We need the outer face for one side of a drone's tail panel. It spans the 493 mm between two end fittings. Measured from the inner fitting, the symmetrical section has a chord of 152 mm at the start and 185 mm at the far end. Its half-thickness there is 7.6 and 9.1 mm, greatest at about a third of the chord. The face meets its opposite half at the leading edge and stops at the control surface's hinge gap, 51.5 mm ahead of the trailing edge. The same part serves as the lower face of the left panel and the upper face of the right one. On the right panel the control surface hangs on an aramid tape 25 mm wide, laminated to the last 11.7 mm of this face's outside; its servo can push with 69 N.

A structural carbon ply is bonded all over its inside and takes the bending and twist. The face itself sees about 350 Pa of air pressure, sun and light rain. We make 80 a year, and every gram this far aft upsets the balance.

The ply inside carries the panel's load, so this piece has to hold the shape, keep out weather and, under the hinge tape, pass the control surface's pull into the ply. Even if only 50 mm of the tape's length took the servo's whole 69 N, the bond would see 69 / (50 x 11.7) = 0.12 MPa in shear, which epoxy on abraded ASA holds easily. So the strip under the tape is abraded and cleaned first. ASA stands up to sunlight and can be vacuum-formed over a simple tool, which suits 80 a year.

I make it 0.3 mm thick. Its area is about 492 x 117 mm, so it weighs roughly 19 g. The skin is 492.4 mm long and leaves a 0.3 mm seam at each fitting. Its width grows from 101 to 134 mm.

The split runs along the leading edge, where the surface stands square to the chord plane. The half section therefore has no undercut and lifts straight off the tool. It stops 0.09 mm short of the chord plane, half the glue line to its partner. The rear edge is a plain straight trim at the hinge gap. There are no holes or ribs.

The part in CadQuery (millimetres):

```python
"""Tail skin B.

x runs down the panel from the tail's apex, and the inner fitting ends at x = 62. The trailing edge is at y = 1164
and the chord plane at z = 0; the outside faces down.
"""

import math
import cadquery as cq

SEAM = 0.3  # gap at each end fitting
SKIN, RIM = 0.5, 0.09  # how far the outside lies beyond a section's table, and half the glue line between two shells
FACE = 0.3
SURFACE_CHORD = 50
HINGE_GAP = 1.5
BOOM_X = 530
TAIL_SLOPE = 40
TAIL_TE = 1164
TAIL_SPAN = BOOM_X / math.cos(math.radians(TAIL_SLOPE))
TAIL_ROWS = [(0, 1016, TAIL_TE), (TAIL_SPAN, 970, TAIL_TE)]
TAIL_UPPER = ((0, 0), (1.2, 1.4), (4, 2.5), (10, 3.6), (20, 4.4), (32, 4.6), (46, 4.2), (62, 3.23))
TAIL_LOWER = tuple((s, -h) for s, h in TAIL_UPPER)
APEX_U = 62
CORNER_U = 555


def steps(a, b, n):
    return [a + (b - a) * k / n for k in range(n + 1)]


def unit_foil(table, count=16):
    """Points and outward normals along the curved part of the lower face of a section of chord 1."""
    s, h = table[-1]
    roots = [math.sqrt(a / 100) for a, _ in table]
    ways = [
        cq.Vector(0.01, table[1][1] / 100 / roots[1], 0),
        cq.Vector(1, -h / (100 - s), 0) * (2 * roots[-1]),
    ]
    points = [cq.Vector(a / 100, b / 100, 0) for a, b in table]
    line = cq.Edge.makeSpline(points, tangents=ways, parameters=roots, scale=False)
    foil = []
    for g in steps(0, 1, count):
        f = 0.15 * g + 0.85 * g * g
        p, t = line.positionAt(f), line.tangentAt(f)
        foil.append((p.x, p.y, t.y, -t.x))
    return foil


HINGE_Y = -SURFACE_CHORD - HINGE_GAP
TAIL_SKIN_US = (APEX_U + SEAM, CORNER_U - SEAM)
TAIL_FOIL = unit_foil(TAIL_LOWER)


def tail_at(u):
    """The leading and trailing edges, straight between the given rows."""
    (u0, *row0), (u1, *row1) = TAIL_ROWS
    return [a + (b - a) * (u - u0) / (u1 - u0) for a, b in zip(row0, row1)]


def foil_face(u, grow, end):
    """The curved part's points (y, z), this far outside the table, and the end of the straight part at y = end."""
    lead, trail = tail_at(u)
    chord = trail - lead
    points = [
        (lead + px * chord + nx * grow, -RIM + (py * chord + ny * grow if k else 0))
        for k, (px, py, nx, ny) in enumerate(TAIL_FOIL)
    ]
    slope = TAIL_LOWER[-1][1] / (100 - TAIL_LOWER[-1][0])
    y, z = points[-1]
    return points, (end, z - slope * (end - y))


def skin_section(u):
    end = TAIL_TE + HINGE_Y
    outer, outer_end = foil_face(u, SKIN, end)
    inner, inner_end = foil_face(u, SKIN - FACE, end)
    return (
        cq.Workplane("YZ", origin=(u, 0, 0))
        .spline(outer, parameters=list(range(len(outer))))
        .lineTo(*outer_end)
        .lineTo(*inner_end)
        .lineTo(*inner[-1])
        .spline(inner[::-1], parameters=list(range(len(inner))))
        .close()
        .val()
    )


result = cq.Workplane(obj=cq.Solid.makeLoft([skin_section(u) for u in TAIL_SKIN_US], True))
```
